This is the main link of a balanced lifting arm, between two pivot bosses. The bosses are 70 across, with level axes 1,670 apart. Measure from the head-end axis.

The bending moment is 2.5 kN m at the head end and falls to nothing at the far end. When the forearm stands across, up to 1.4 kN m of twist comes on top.

A second link runs parallel, 120 above, and is 50 high, with bosses 70 across at its ends too. When the arm is lowered by 37° the distance between their axes closes to 96, and fingers need 25 between them.

A bundle of air tubes enters from below at 200 and leaves at 1,420, both 7 to the near side, through grommets for 25 mm holes. Hose clips on M6 screws sit underneath at 510, 900 and 1,300, 10 to the near side. An 8 mm doubler will be welded under the bar from 60 to 320.

Sixty a year.

Bending and twist together call for a closed section, and the tubes want a hollow one. Square tube 60 x 6 in S355 gives both. At the boss, 2.47 kN m over 19,900 mm³ is 124 MPa. The twist adds 1.4 kN m / (2 × 54² × 6) = 40 MPa of shear.

With the arm lowered, 96 − 30 − 25 leaves 41 to the other link's tube, and 96 − 30 − 35 leaves 31 to its boss at the far end, more than a finger's 25.

The tube is sawn to 1,626 and coped at both ends to the 70 bosses. The sawn ends stand up to 4 off the boss at the outer faces of the top and bottom walls, which makes a groove for the weld.

The 25 hole at 200 lies where bending is high, but within the doubler's length. The one at 1,420 sees only 0.4 kN m of bending, but all of the twist. The holed wall keeps 54 − 25 = 29 of its width there, so its shear rises to 40 × 54 / 29 = 74 MPa, well under the 205 at which S355 yields in shear. The 6 wall takes the clips' M6 threads directly, six turns each, so no nuts are needed inside.

The model, in FreeCAD:

```python
"""Lower bar."""

import FreeCAD as App
import Part
from FreeCAD import Vector

UP = Vector(0, 0, 1)


def drilled(d, depth, along, spots):
    return [Part.makeCylinder(d / 2, depth, Vector(*at), along) for at in spots]


def rounded_bar(size, radius, x, length):
    """A square bar along x, with its long edges rounded."""
    bar = Part.makeBox(length, size, size, Vector(x, -size / 2, -size / 2))
    return bar.makeFillet(radius, [e for e in bar.Edges if e.BoundBox.XLength > length / 2])


LINK = 1670
GROMMET_HOLE = 25
LOWER_TUBE = (60, 6, 8)  # size, wall, radius
LOWER_CUT = 22
BOSS_D = 70
BAR_CLIPS, BAR_CLIP_Y, BAR_TUBE_HOLES, BAR_TUBE_Y = (510, 900, 1300), -10, (200, 1420), -7

size, wall, radius = LOWER_TUBE
BAR_WAYS = drilled(GROMMET_HOLE, wall, UP, [(x, BAR_TUBE_Y, -size / 2) for x in BAR_TUBE_HOLES])
LOWER_BAR_HOLES = drilled(6, wall, UP, [(x, BAR_CLIP_Y, -size / 2) for x in BAR_CLIPS]) + BAR_WAYS


def link_tube(tube, cut):
    """A bar of the parallelogram, coped to the bosses at both ends."""
    size, wall, radius = tube
    length = LINK - 2 * cut
    outside = rounded_bar(size, radius, cut, length)
    inside = rounded_bar(size - 2 * wall, radius - wall, cut, length)
    bosses = [Part.makeCylinder(BOSS_D / 2, size, Vector(x, -size / 2, 0), Vector(0, 1, 0)) for x in (0, LINK)]
    return outside.cut(inside).cut(bosses)


bar = link_tube(LOWER_TUBE, LOWER_CUT)
bar = bar.cut(LOWER_BAR_HOLES)

result = bar.removeSplitter()
Part.show(result)
```
